- Fixes a server slide to a two-post rack; one bracket at the front of the post and one at the back.
- Datum: the post's face, the slide's centre line and the chassis wall.
- Post: M5 tapped holes on the centre line and 15.875 mm either side, 15.05 mm from the wall.
- Slide: 35.7 mm wide, with its back 7.2 mm from the wall. Raised seats on the back reach 10.2 mm, with flat tops 8.5 mm wide and sides at 45 degrees.
- Each seat has two M4 threads. In one position they lie 19 and 47 mm from the post's face, in the other 24 and 44 mm. The same bracket must suit both.
- Load: about 460 N vertically, with the server drawn out.
- Height limit: one rack unit, 44.45 mm.
- 400,000 a year.

One slot, 36 x 5.5 mm, serves both positions: an M4 screw can stand anywhere from 17.75 to 48.25 mm behind the flange's face. The slot lies in a pressed rib, 2.8 mm high, whose underside sits on the raised seats. The rib also stiffens the web that the slot weakens.

Lips on both sides straddle the slide, 37 mm apart inside. If 460 N makes the screws slip, a lip catches the slide after about 0.65 mm, before the screws reach the slot's edge.

The flange is 43.5 mm wide, inside the rack unit. Its three holes are 7 x 10 mm, longer away from the chassis, so M5 screws find the post's threads when the slide isn't quite in line.

It is 1.5 mm DC01, blanked, formed, pierced, tumbled and zinc plated. A 1.5 mm notch separates the lips' bends from the flange's, so that the sheet doesn't tear where they would cross.

The part in FreeCAD (millimetres):

```python
"""Slotted bracket.

x = 0 is the flange's face on the post, and y = 0 the slide's centre line.
z = 0 is at the lips' free edges, 2.9 mm from the chassis wall, and z grows away from the wall.
"""

import FreeCAD as App
import Part
from FreeCAD import Vector
from math import cos, radians, sin, sqrt, tan

BEND_R = 1  # inside radius of the lips' and the flange's bends
RACK_PITCH = 15.875
RACK_YS = (-RACK_PITCH, 0, RACK_PITCH)
EAR_W = 43.5
EAR_R = 2
BRACKET_T, BRACKET_L, BRACKET_W, BRACKET_H, BRACKET_TOP = 1.5, 55, 40, 6, 22
BRACKET_RELIEF = 1.5  # notch between the bends of lip and flange
BRACKET_RIB_W, BRACKET_RIB_H, BRACKET_SLOT_W = 12, 2.8, 5.5
BRACKET_WING_Z, BRACKET_HOLE_Z, BRACKET_HOLE, BRACKET_HOLE_R = 7.5, 13.5, (7, 10), 2.5
SLOTTED = (-12, -33, 36)


def rounded_box(x0, x1, width, z0, z1, r, top_only=False):
    """A box centred on y = 0, with its edges along x rounded."""
    box = Part.makeBox(x1 - x0, width, z1 - z0, Vector(x0, -width / 2, z0))
    edges = [e for e in box.Edges if e.BoundBox.XLength > (x1 - x0) / 2]
    if top_only:
        edges = [e for e in edges if e.CenterOfMass.z > (z0 + z1) / 2]
    return box.makeFillet(r, edges)


def channel(x0, x1, width, height, t):
    """A length of a symmetric section."""
    outer = rounded_box(x0, x1, width, 0, height, BEND_R + t, top_only=True)
    inner = rounded_box(x0, x1, width - 2 * t, 0, height - t, BEND_R, top_only=True)
    return outer.cut(inner)


def flange(web_z, neck, width, wing_z, top, t, r):
    """The end of a web, whose top is at web_z, bent up into a wider flange with its face on x = 0."""
    x, z = -t - r, web_z + r  # centre of the bend
    y = -neck / 2
    c = sqrt(0.5)
    outer = Part.Arc(
        Vector(x, y, web_z - t),
        Vector(x + (r + t) * c, y, z - (r + t) * c),
        Vector(0, y, z),
    )
    upright = Part.makePolygon([
        Vector(0, y, z),
        Vector(0, y, z + EAR_R),
        Vector(-t, y, z + EAR_R),
        Vector(-t, y, z),
    ])
    inner = Part.Arc(
        Vector(-t, y, z),
        Vector(x + r * c, y, z - r * c),
        Vector(x, y, web_z),
    )
    end = Part.LineSegment(Vector(x, y, web_z), Vector(x, y, web_z - t))
    wire = Part.Wire([outer.toShape(), upright, inner.toShape(), end.toShape()])
    bend = Part.Face(wire).extrude(Vector(0, neck, 0))
    wing = rounded_box(-t, 0, width, wing_z, top, EAR_R)
    return bend.fuse(wing)


def rib_section(x, lift):
    """Half of the rib's section, with its bends."""
    z, h = BRACKET_H - BRACKET_T + lift, BRACKET_RIB_H
    a = radians(45 / 2)
    top = BRACKET_RIB_W / 2 - (BRACKET_T - lift) * tan(a)
    rim = top + h + BRACKET_T
    foot_r, head_r = 2 * BRACKET_T - lift, BRACKET_T + lift
    # distances from the corners to the ends of their arcs
    foot = foot_r * tan(a)
    head = head_r * tan(a)
    c = sqrt(0.5)

    foot_start = Vector(x, top + h + foot, z)
    foot_mid = Vector(x, top + h + foot - foot_r * sin(a), z + foot_r * (1 - cos(a)))
    foot_end = Vector(x, top + h - foot * c, z + foot * c)
    head_start = Vector(x, top + head * c, z + h - head * c)
    head_mid = Vector(x, top - head + head_r * sin(a), z + h - head_r * (1 - cos(a)))
    head_end = Vector(x, top - head, z + h)

    outline = Part.makePolygon([
        head_end,
        Vector(x, 0, z + h),
        Vector(x, 0, z - 1),
        Vector(x, rim, z - 1),
        Vector(x, rim, z),
        foot_start,
    ])
    return Part.Face(Part.Wire([
        outline,
        Part.Arc(foot_start, foot_mid, foot_end).toShape(),
        Part.LineSegment(foot_end, head_start).toShape(),
        Part.Arc(head_start, head_mid, head_end).toShape(),
    ]))


def bracket_rib(nose, lift, tail=-BRACKET_L):
    """What lies under the rib's lower face (lift 0) or its upper face (lift one thickness)."""
    x = nose - BRACKET_RIB_W / 2
    section = rib_section(x, lift)
    half = section.extrude(Vector(tail - x, 0, 0))
    other_half = half.mirror(Vector(0, 0, 0), Vector(0, 1, 0))
    end = section.revolve(Vector(x, 0, 0), Vector(0, 0, -1), 180)
    return half.multiFuse([other_half, end]).removeSplitter()


def slot_cutter(slot_x, slot_l):
    """The slot's outline, through the whole height."""
    r = BRACKET_SLOT_W / 2
    x0, x1 = slot_x - slot_l / 2 + r, slot_x + slot_l / 2 - r
    wire = Part.Wire([
        Part.LineSegment(Vector(x0, -r, 0), Vector(x1, -r, 0)).toShape(),
        Part.Arc(Vector(x1, -r, 0), Vector(x1 + r, 0, 0), Vector(x1, r, 0)).toShape(),
        Part.LineSegment(Vector(x1, r, 0), Vector(x0, r, 0)).toShape(),
        Part.Arc(Vector(x0, r, 0), Vector(x0 - r, 0, 0), Vector(x0, -r, 0)).toShape(),
    ])
    return Part.Face(wire).extrude(Vector(0, 0, BRACKET_TOP))


def bracket(nose, slot_x, slot_l):
    """Its lips straddle the slide, and its rib sits on the seat that it is screwed to."""
    t, side = BRACKET_T, BRACKET_W / 2 - BRACKET_T
    x = -t - BEND_R - BRACKET_RELIEF
    web = Part.makeBox(
        BRACKET_RELIEF, 2 * (side - BEND_R), t, Vector(x, -(side - BEND_R), BRACKET_H - t)
    )
    return (
        channel(-BRACKET_L, x, BRACKET_W, BRACKET_H, t)
        .fuse(web)
        .fuse(flange(BRACKET_H, BRACKET_W, EAR_W, BRACKET_WING_Z, BRACKET_TOP, t, BEND_R))
        .fuse(bracket_rib(nose, t))
        .cut(bracket_rib(nose, 0))
        .cut(slot_cutter(slot_x, slot_l))
    )


hole_w, hole_h = BRACKET_HOLE
hole = rounded_box(
    -BRACKET_T, 0, hole_w, BRACKET_HOLE_Z - hole_h / 2, BRACKET_HOLE_Z + hole_h / 2, BRACKET_HOLE_R
)
holes = Part.makeCompound([hole.translated(Vector(0, y, 0)) for y in RACK_YS])

result = bracket(*SLOTTED).cut(holes).removeSplitter()
Part.show(result)
```
